- A robot's arm swings out sideways through a slot in its round shoulder. This part hides the slot above the arm, and moves with it.
- Datum: shoulder centre, arm hanging; x outward, y along the swing axis, z up. Swing -1 to 90°.
- Slot: 56 mm wide, between two fixed caps.
- Fixed crown above: covers the slot from z 32 upward. Its inner face is an ellipsoid about the y axis, 72 mm in radius and 124 mm long.
- Inside: under the crown, fixed parts reach 59 mm from the swing axis; outward and below z 32, only 43 mm. A fixed post, 9 mm thick, crosses the slot at x -27, z -40.
- Arm: two flat links, inner faces 45 mm apart, outer edge at x 16. Each has 3.4 mm holes at x 7, z -58 and -68.
- Load: its own weight and a curious hand. White, visible.
- 50 a year.

The shield has to slide under the crown through 91°, so its surface must be a body of revolution about the swing axis. I take the crown's ellipsoid 1 mm smaller, radius 71, and make it 2.2 mm thick. That stays outside the fixed parts.

It is 53 mm wide in the 56 mm slot, 1.5 mm free on each side. With the arm down it reaches z 33, just behind the crown's edge at 32. At -1° it comes level with that edge.

A solid foot, 45 mm wide, fills the space between the links. Two thread-forming screws from each side hold it, in 2.3 mm holes, and it ties the links together as well. The curved part starts at x 17, just clear of their edges. The foot's inner face passes 53 mm from the axis, on the side where the fixed parts reach only 43.

Curved shell and block in one piece, at this number, means sintered PA12, sanded and painted. The curved part doesn't reach the slot below a raised arm. Left open, that slot would be a finger trap: as the arm comes down to -1°, the links' edges close to 5.8 mm from the fixed post, and a finger is thicker. So a pleated gaiter, 53 mm wide, has to close it, from the arm's underside to the caps' rear edge at x -45. For its moving end the foot has a lug, 16 mm wide, that reaches inward to x -16, level with the links' edges. Two more thread-forming screws go in there from below, with the arm raised. The lug stays 11 mm clear of the post, and leaves 14 mm on each side for the arm's cable.

I ask the caps' designer for the gaiter, and for a tab on each cap's rear wall to hold its other end: 8 mm into the slot, from z -40 to -51. Between lug and tabs there are 30 mm at -1°, and 132 mm round the curve at 90°. The gaiter therefore folds to 25 mm and opens to 145, in eight folds of coated polyester, 12 mm deep. Folds give way to a hard push, so I also ask the controls' designer to limit the motor's downward torque to 3 N m over the last 40°: only above that is the gap at the post wider than the 25 mm that a finger needs. Those 3 N m are 62 N at the post, 48 mm from the axis, besides the arm's own weight.

The model below has the lug, but gaiter, tabs and limit are still to come. Until all three are in, the trap is open, and the arm must not run with anyone in reach.

The model, in OpenSCAD:

```openscad
// Shoulder shield. Turns with the arm, under the fixed crown.

$fn = 96;

PILOT = 2.3; // hole in nylon for a 2.9 thread-forming screw
PILOT_DEEP = 9;
BIG_DEPTH = 41; // of the big servo
HORN_PROUD = 2;
SPAN = BIG_DEPTH + 2 * HORN_PROUD; // between the links' inner faces
CAP_R = 76;
CAP_DEEP = 66;
CROWN_W = 56;
// closes the slot that the arm swings through
SHIELD_IN = 5;
SHIELD_T = 2.2;
SHIELD_TOP = 33;
SHIELD_SCREWS = [[7, -58], [7, -68]]; // x, z
LINK_R = 16;
// holds the gaiter that closes the slot below the arm: width, and y of its screws
GAITER_LUG = 16;
GAITER_SCREWS = [-4, 4];
FAR = 400; // past any cover

x = SHIELD_SCREWS[0][0];
high = SHIELD_SCREWS[0][1];
low = SHIELD_SCREWS[1][1];

module block(x0, x1, y0, y1, z0, z1) {
    translate([x0, y0, z0])
        cube([x1 - x0, y1 - y0, z1 - z0]);
}

// The profile of the shoulder's round; y is along the swing axis.
module cap_round(inset) {
    scale([CAP_R - inset, CAP_DEEP - inset])
        circle(1, $fn = 240);
}

// The shell's section, as wide as the slot in the crown.
module shell_profile() {
    width = CROWN_W - 2 * 1.5;
    intersection() {
        difference() {
            cap_round(SHIELD_IN);
            cap_round(SHIELD_IN + SHIELD_T);
        }
        translate([0, -width / 2])
            square([CAP_R, width]);
    }
}

module shell() {
    intersection() {
        // from straight down to well above the top edge
        rotate([90, 0, 0])
            rotate([0, 0, -90])
                rotate_extrude(angle = 135, $fn = 240)
                    shell_profile();
        block(LINK_R + 1, FAR, -FAR, FAR, -FAR, SHIELD_TOP);
    }
}

// Centred on the face that it opens, along z.
module pilot() {
    cylinder(d = PILOT, h = 2 * PILOT_DEEP, center = true);
}

difference() {
    union() {
        shell();
        block(x - 5, LINK_R + 6, -SPAN / 2, SPAN / 2, low - 5, high + 5);
        block(-LINK_R, x, -GAITER_LUG / 2, GAITER_LUG / 2, low - 5, high + 5); // level with the links' edges
    }
    for (screw = SHIELD_SCREWS, side = [-1, 1])
        translate([screw[0], side * SPAN / 2, screw[1]])
            rotate([90, 0, 0])
                pilot();
    for (y = GAITER_SCREWS)
        translate([-LINK_R, y, (low + high) / 2])
            rotate([0, 90, 0])
                pilot();
}
```
